At the tip of each spraying-drone arm, one part carries the motor and houses its speed controller. x runs outward from the motor's axis, z up from the arm's axis.

- Arm: carbon tube 40 x 38 mm, ending at x = -55. The motor's face must be set level, then stay so.
- Motor: M4 screws on circles of 25 to 45 mm; its leads come down just outside a body of up to 75 mm.
- Controller: 80 x 35 x 19 mm, fitted from below, under a cover with M3 screws at (41, ±24) and (-33, ±23.5).
- Power socket: flange 33 x 11 mm against x = -55, M2.5 screws 13.5 mm to each side. Its plug, 15.5 x 8.1 mm, reaches to x = -40.
- Folded, the next arm limits the outline: 0.87x + 0.5y stays under 55 mm.
- Load: 120 N upward at the motor.
- Daily hosing. 1,200 a year.

Motor seat, controller housing and tube clamp in one piece leave no joint between them to work loose. I mill it from solid 6061-T6: 1,200 a year doesn't carry a casting die, and the walls can be 2 mm.

The box is 62 mm wide and reaches x = 53. A square corner there would give 0.87 x 53 + 0.5 x 31 = 62 mm and hit the next arm, so the corners are cut off.

Four slots in an X cover all the motor circles, and a curved slot at radius 42 takes the leads. Hosing gets in through these openings and wets the controller; a 2.5 mm hole in the cover only drains the box. So I specify a potted controller, still within 80 x 35 x 19 mm, with the solder joints at its board and its plug sealed too.

The collar has a 40.1 mm bore and holds 58 mm of tube. Two M3 screws close a 0.8 mm slit beneath it; the slit is narrow so that the ears meet before its edges dent the carbon. Holes for two 2 mm pins, one on each side, keep the motor level once it is set. A 22 mm way passes the plug. The gap round the plug must be filled with a rubber bung, backed by the socket's flange, or water from the box runs on to the power contacts and into the arm. I ask the socket's designer for this bung: 22.6 mm across and 4 mm thick, with an opening of 14.9 x 7.5 mm, so that way and plug each squeeze it by 0.3 mm all round. A 3 mm hole in it, 7.6 mm above the axis, passes the controller's signal lead clear of the flange. The wall is 7 mm thick there, so the bung lies wholly within the way. Bosses for the cover leave 39 mm between them.

The model, in CadQuery:

```python
"""Motor box."""

import math
import cadquery as cq

LEAD_IN = 0.5
CLEAR = {2.5: 2.9, 3: 3.4, 4: 4.5, 6: 6.4}
PITCH = {2.5: 0.45, 3: 0.5, 4: 0.7, 6: 1}
PINCH_SLIT_W = 0.8  # the tips of a clamp's ears meet before its slit's edges dent the tube, and the screws then draw the band tight
BOX_TOP, BOX_BOTTOM, BOX_WALL, BOX_ROOF = 16, -15, 2, 2
BOX_TIP, BOX_TIP_HALF, BOX_CORNER_X, BOX_HALF, BOX_HIP_X, BOX_NECK_X, BOX_NECK_HALF, CHEEK_END = 53, 16, 41, 31, -27, -50, 22.5, -66
POCKET_END, POCKET_R = BOX_NECK_X + BOX_WALL, 4.5
COLLAR_D, COLLAR_END, COLLAR_FRONT, COLLAR_BLEND = 43, -113, -52, 3
CHEEK_STEP_Y, CHEEK_STEP_Z, CHEEK_STEP_END, CHEEK_STEP_R = 21, 6, -56, 6
COLLAR_BORE, COLLAR_FLOOR, BOX_WAY_D = 40.1, -55, 22
EAR_L, EAR_HALF, EAR_Z, EAR_BLEND, EAR_CORNER_R, EAR_NOTCH_R, NOTCH_Z = 20, 7, -31, 3.2, 4, 2.2, -31.5
PINCH_XS, PINCH_Z = (-108, -98), -26
SLIT_SAW_D, SLIT_END, SLIT_TOP = 63, -86, -17
LOCATOR_X = -80
LOCATOR_D = 2
SHAFT_HOLE_D = 14
MOTOR_CIRCLES, MOTOR_SLOT_W = (25, 45), 4.4  # M4 motor screws on bolt circles of 25 to 45
LEAD_SLOT_R, LEAD_SLOT_W, LEAD_SLOT_HALF = 42, 6, 15
COVER_SCREWS = [(x, side * y) for x, y in ((41, 24), (-33, 23.5)) for side in (1, -1)]
COVER_BOSS_R = 4
COVER_THREAD = 6
FLANGE_SCREW_Y = 13.5


def tan(angle):
    return math.tan(math.radians(angle))


def polar(r, angle):
    return r * math.cos(math.radians(angle)), r * math.sin(math.radians(angle))


def both_flanks(half):
    """Corners (x, y) and their mirror images across y = 0."""
    return half + [(x, -y) for x, y in reversed(half)]


def tapped_hole(d, thread):
    """A blind tapped hole from z = 0 up, drilled three pitches past its thread, with the drill's point beyond it."""
    drill_r, drilled = (d - PITCH[d]) / 2, thread + 3 * PITCH[d]
    return (
        cq.Workplane("XZ")
        .polyline([(0, 0), (d / 2, 0), (d / 2, thread), (drill_r, thread), (drill_r, drilled), (0, drilled + drill_r * tan(20))])
        .close()
        .revolve(360, (0, 0, 0), (0, 1, 0))
    )


def box_body():
    corners = [(BOX_TIP, BOX_TIP_HALF), (BOX_CORNER_X, BOX_HALF), (BOX_HIP_X, BOX_HALF), (BOX_NECK_X, BOX_NECK_HALF), (CHEEK_END, BOX_NECK_HALF)]
    return (
        cq.Workplane("XY", origin=(0, 0, BOX_BOTTOM))
        .polyline(both_flanks(corners))
        .close()
        .extrude(BOX_TOP - BOX_BOTTOM)
        .edges("|Z").filter(lambda e: e.Center().x > BOX_CORNER_X - 1).fillet(2)
        .edges("|Z").filter(lambda e: abs(e.Center().x - BOX_HIP_X) < 0.1).fillet(5)
        .edges("|Z").filter(lambda e: abs(e.Center().x - BOX_NECK_X) < 0.1).fillet(9)
    )


def box_pocket():
    """The room for a speed controller, less the bosses for the cover's screws: 90 long behind its plug, and 29 high, of which 21 are free between the heads of the motor's screws and that of the nozzle's M6 screw, which stands on the cover."""
    height = BOX_TOP - BOX_ROOF - BOX_BOTTOM
    plane = cq.Workplane("XY", origin=(0, 0, BOX_TOP - BOX_ROOF))
    corners = [(BOX_TIP, BOX_TIP_HALF), (BOX_CORNER_X, BOX_HALF), (BOX_HIP_X, BOX_HALF), (BOX_NECK_X, BOX_NECK_HALF)]
    # the path of a cutter of radius POCKET_R, then the room that it clears
    bosses = plane.pushPoints(COVER_SCREWS).circle(COVER_BOSS_R + POCKET_R).extrude(-height)
    return (
        plane.polyline(both_flanks(corners))
        .close()
        .offset2D(-(BOX_WALL + POCKET_R), "intersection")
        .extrude(-height)
        .cut(bosses)
        .faces(">Z")
        .wires()
        .toPending()
        .offset2D(POCKET_R, "arc")
        .extrude(-height, combine=False)
    )


def box_openings():
    """Shaft hole, motor slots and lead slot."""
    inner, outer = LEAD_SLOT_R - LEAD_SLOT_W / 2, LEAD_SLOT_R + LEAD_SLOT_W / 2
    plane = cq.Workplane("XY", origin=(0, 0, BOX_TOP))
    shaft_hole = plane.circle(SHAFT_HOLE_D / 2).extrude(-BOX_ROOF)
    motor_slots = (
        plane.polarArray(sum(MOTOR_CIRCLES) / 4, 45, 360, 4)
        .slot2D((MOTOR_CIRCLES[1] - MOTOR_CIRCLES[0]) / 2 + MOTOR_SLOT_W, MOTOR_SLOT_W)
        .extrude(-BOX_ROOF)
    )
    lead_slot = (
        plane.moveTo(*polar(outer, -LEAD_SLOT_HALF))
        .threePointArc((outer, 0), polar(outer, LEAD_SLOT_HALF))
        .tangentArcPoint(polar(inner, LEAD_SLOT_HALF), relative=False)
        .threePointArc((inner, 0), polar(inner, -LEAD_SLOT_HALF))
        .tangentArcPoint(polar(outer, -LEAD_SLOT_HALF), relative=False)
        .close()
        .extrude(-BOX_ROOF)
    )
    return shaft_hole.union(motor_slots).union(lead_slot)


def pinch_collar():
    """The collar's end with the pinch ears: a lobe round each screw."""
    plane = cq.Workplane("YZ", origin=(COLLAR_END, 0, 0))
    ears = plane.center(0, EAR_Z / 2).rect(2 * EAR_HALF, -EAR_Z).extrude(EAR_L)
    roots = cq.selectors.BoxSelector(
        (COLLAR_END, -EAR_HALF - 1, -COLLAR_D / 2), (COLLAR_END + EAR_L, EAR_HALF + 1, BOX_BOTTOM)
    )
    notch = (
        cq.Workplane("XZ")
        .center(COLLAR_END + EAR_L / 2, NOTCH_Z)
        .circle(EAR_NOTCH_R)
        .extrude(BOX_HALF, both=True)
    )
    return (
        plane.circle(COLLAR_D / 2)
        .extrude(EAR_L)
        .union(ears)
        .edges("|X").edges(roots).fillet(EAR_BLEND)
        .faces("<Z").edges("|Y").fillet(EAR_CORNER_R)
        .cut(notch)
    )


def neck_collar():
    """The collar's front, blended into the flat of the box's neck."""
    plane = cq.Workplane("YZ", origin=(CHEEK_END, 0, 0))
    length = COLLAR_FRONT - CHEEK_END
    neck = (
        plane.center(0, (BOX_TOP + BOX_BOTTOM) / 2)
        .rect(2 * BOX_NECK_HALF, BOX_TOP - BOX_BOTTOM)
        .extrude(length)
    )
    return (
        plane.circle(COLLAR_D / 2)
        .extrude(length)
        .union(neck)
        .edges("|X").filter(lambda e: abs(e.Center().y) < 20).fillet(COLLAR_BLEND)
    )


collar = (
    cq.Workplane("YZ", origin=(COLLAR_END + EAR_L, 0, 0))
    .circle(COLLAR_D / 2)
    .extrude(CHEEK_END - COLLAR_END - EAR_L)
)
box = box_body().union(neck_collar()).union(collar).union(pinch_collar())

# a step along each cheek
cheek_steps = (
    cq.Workplane("XY", origin=(0, 0, CHEEK_STEP_Z))
    .pushPoints([((COLLAR_END + CHEEK_STEP_END) / 2, side * (CHEEK_STEP_Y + CHEEK_STEP_R)) for side in (1, -1)])
    .slot2D(CHEEK_STEP_END - COLLAR_END + 2 * CHEEK_STEP_R, 2 * CHEEK_STEP_R)
    .extrude(BOX_TOP)
)
box = box.cut(cheek_steps).cut(box_pocket()).cut(box_openings())

# the collar's bore with its lead-in, and the plug's way, which a rubber bung seals
bore = (
    cq.Workplane("XZ")
    .polyline([
        (COLLAR_END, 0),
        (COLLAR_END, COLLAR_BORE / 2 + LEAD_IN),
        (COLLAR_END + LEAD_IN, COLLAR_BORE / 2),
        (COLLAR_FLOOR, COLLAR_BORE / 2),
        (COLLAR_FLOOR, BOX_WAY_D / 2),
        (BOX_HIP_X, BOX_WAY_D / 2),
        (BOX_HIP_X, 0),
    ])
    .close()
    .revolve(360, (0, 0, 0), (1, 0, 0))
)
box = box.cut(bore)

# the slit runs out on its saw's radius
slit = (
    cq.Workplane("XZ")
    .center((COLLAR_END + SLIT_END) / 2, SLIT_TOP - SLIT_SAW_D / 2)
    .slot2D(SLIT_END - COLLAR_END + SLIT_SAW_D, SLIT_SAW_D)
    .extrude(PINCH_SLIT_W / 2, both=True)
)
box = box.cut(slit)

pinch_screws = cq.Workplane("XZ").pushPoints([(x, PINCH_Z) for x in PINCH_XS])
box = box.cut(pinch_screws.circle(3 / 2).extrude(EAR_HALF + 1))
box = box.cut(pinch_screws.circle(CLEAR[3] / 2).extrude(-EAR_HALF - 1))

box = box.cut(cq.Workplane("XZ").center(LOCATOR_X, 0).circle(LOCATOR_D / 2).extrude(BOX_HALF, both=True))

# for the socket's flange
flange_screws = (
    cq.Workplane("YZ", origin=(COLLAR_FLOOR, 0, 0))
    .pushPoints([(side * FLANGE_SCREW_Y, 0) for side in (1, -1)])
    .circle(2.5 / 2)
    .extrude(POCKET_END - COLLAR_FLOOR)
)
box = box.cut(flange_screws)

for x, y in COVER_SCREWS:
    box = box.cut(tapped_hole(3, COVER_THREAD).translate((x, y, BOX_BOTTOM)))

result = box
```
